The display head of a disinfection robot is a small box of 1.2 mm steel sheet, open at the front. This part closes that front and holds a 7 inch touch screen that people poke at with a finger.

- The open front is 194 wide and 110.7 high along its slope. The part is welded to the box's edges, and the box is coated afterwards.
- Screen, centred: cover glass 182 × 106 × 1.2, with a body of 165 × 100 behind it. The glass is stuck on from outside.

Mist settles on the face, so water must not find a way in round the screen. 500 heads a year.

It has to weld to 1.2 mm steel and take the same coat, so it is the same sheet: DC01, 1.2 thick, laser-cut flat. The outline is 194 × 109.7 with corners of R1.5, which leaves 0.5 at top and bottom of the slope for the seam.

The opening is 166 × 101, half a millimetre clear of the screen's body all round. The glass then laps the steel by 8 mm at the sides but only 2.5 above and below. That narrow band is the price of a glass that stands only 3 beyond its body above and below, of which the clearance takes 0.5, so the adhesive must run unbroken round the whole edge. A finger's push presses the glass onto the steel, not off it. The outer edges are broken 0.25 for hands and coating.

CAD program (build123d, mm):

```python
"""Head bezel."""

import math
from build123d import *

SKIN = 1.2  # shell, frame and head sheet
EDGE_BREAK = 0.25  # on cut edges that a hand meets; with edge=0 a panel is as it leaves laser and brake
HEAD_W = 194
HEAD_H = 105
HEAD_LOW, HEAD_HIGH = (-77, 91), (-42, 33)  # front and rear edge, from the frame's middle
SCREEN_BODY = (165, 100, 6)
CUT = Mode.SUBTRACT


def sloped(low, high, way):
    """The plane of the head's front (way -1) or back (way 1), with its origin half way up."""
    lean = math.atan2(abs(high - low), HEAD_H)
    return Plane((0, (low + high) / 2, HEAD_H / 2), x_dir=(-way, 0, 0), z_dir=(0, way * math.cos(lean), math.sin(lean))), HEAD_H / math.cos(lean)


FACE, FACE_H = sloped(HEAD_LOW[0], HEAD_HIGH[0], -1)


def break_edges(edges, size):
    if size:
        chamfer(edges, size)


def rounded(w, h, r, x=0, y=0, plane=Plane.XY):
    with BuildSketch(plane, mode=Mode.PRIVATE) as outline:
        with Locations((x, y)):
            RectangleRounded(w, h, r)
    return outline.sketch


edge = EDGE_BREAK

with BuildPart() as part:
    extrude(rounded(HEAD_W, FACE_H - 1, 1.5), SKIN)
    break_edges(part.edges().filter_by(Plane.XY), edge)
    extrude(rounded(SCREEN_BODY[0] + 1, SCREEN_BODY[1] + 1, 1), SKIN, mode=CUT)

result = part.part
```
